- Keeps the sole of a shuffling toy level. It is the rear one of two equal links between body and shoe, and the front one does the driving.
- 400,000 a year, two per toy; one shape for left and right is welcome.
- Datum: its upper pivot; x rearward, y up.
- Upper pivot: fixed 6 mm post, 6.2 mm between stops. Lower pivot: 2 mm steel pin at (0, −70), 6.3 mm between stops.
- Swing: 8° each way.
- Battery box behind it: wall at x 5.05, from y −33.5 upward.
- Front link: pivot at x −21.5, rear edge at x −8.1 when both hang plumb.
- It passes a body slot 4.8 mm wide. A turning crank disc lies beside it, 2.2 mm from the link's middle plane: 13 mm across, centred at (−15, −25) when the link hangs plumb, its rim chamfered 0.7 mm toward the link.
- Load: a 60 N pull on the shoe at floor level, 20 mm under the lower pivots, becomes about 56 N along this link.

The load runs from pivot to pivot, so strength is easy. The most stressed section, 7 × 3.8 mm, lies 3.6 mm off that line and sees 56 / 27 + 56 × 3.6 / 31 = 9 MPa. The space around it decides the shape.

From the hub down to y −35 the rear edge leans forward. Swung back by 8°, it still passes about 0.3 mm in front of the battery box. Below the box the link widens rearward to x 5. The front edge stops at x −7.1, which leaves 1 mm to the front link when plumb and 0.8 mm at full swing.

It is 3.8 mm thick, which leaves 0.5 mm each side in the body slot and 0.3 mm to the crank disc. Hub and eye are 6 mm wide to limit its tilt, bored 6.15 and 2.15 mm. Their play still lets it lean 0.5 mm to the side of the slot at y −40. That is 0.4 mm at the disc's lower edge, so the link can rub there, and the disc's chamfer keeps it from catching.

I choose moulded PA6 because it runs well on a plastic post and a steel pin with a little grease, and bends before it breaks if a child twists the leg. The link is the same on both faces, so one mould serves both legs.

CAD program (CadQuery, mm):

```python
"""Parallel link."""

import math
import cadquery as cq

DRAFT = 1.0
PIN_D = 2
CLOSE_FIT = 0.15
LINK_L = 70
POST_D = 6
LINK_T, LINK_HUB_D, LINK_HUB_HALF, LINK_EYE_D = 3.8, 9, 3, 6.4
STAY = [(-3, -73, 2.4), (3, -73, 2.4), (3, -64, 4), (5, -56, 4), (5, -40, 3), (-0.1, -35, 3), (3, 3, 2.7), (-3, 3, 2.7), (-7.1, -10, 8), (-7.1, -61, 6), (-3, -68, 3)]


def slope(degrees):
    return math.tan(math.radians(degrees))


def hub(y, d):
    """A round hub of the diameter d at mid-height, drafted towards both ends."""
    end = d / 2 - LINK_HUB_HALF * slope(DRAFT)
    return (
        cq.Workplane("XZ", origin=(0, y, 0))
        .polyline([(0, -LINK_HUB_HALF), (end, -LINK_HUB_HALF), (d / 2, 0), (end, LINK_HUB_HALF), (0, LINK_HUB_HALF)])
        .close()
        .revolve(360, (0, 0, 0), (0, 1, 0))
    )


bar = (
    cq.Workplane("XY")
    .workplane(offset=-LINK_T / 2)
    .polyline([(x, y) for x, y, radius in STAY])
    .close()
    .extrude(LINK_T)
)
for x, y, radius in STAY:
    bar = bar.edges(cq.selectors.NearestToPointSelector((x, y, 0))).fillet(radius)

bar = bar.union(hub(0, LINK_HUB_D)).union(hub(-LINK_L, LINK_EYE_D - 0.8))

bar = (
    bar.faces(">Z")
    .workplane(origin=(0, 0, 0))
    .pushPoints([(0, 0)])
    .hole(POST_D + CLOSE_FIT)
    .pushPoints([(0, -LINK_L)])
    .hole(PIN_D + CLOSE_FIT)
)

# a lead-in at each end of the pin bore (smallest circles) and the post bore (third smallest)
for n in (0, 2):
    bar = bar.faces("<Z or >Z").edges(cq.selectors.RadiusNthSelector(n)).chamfer(0.3)

result = bar
```
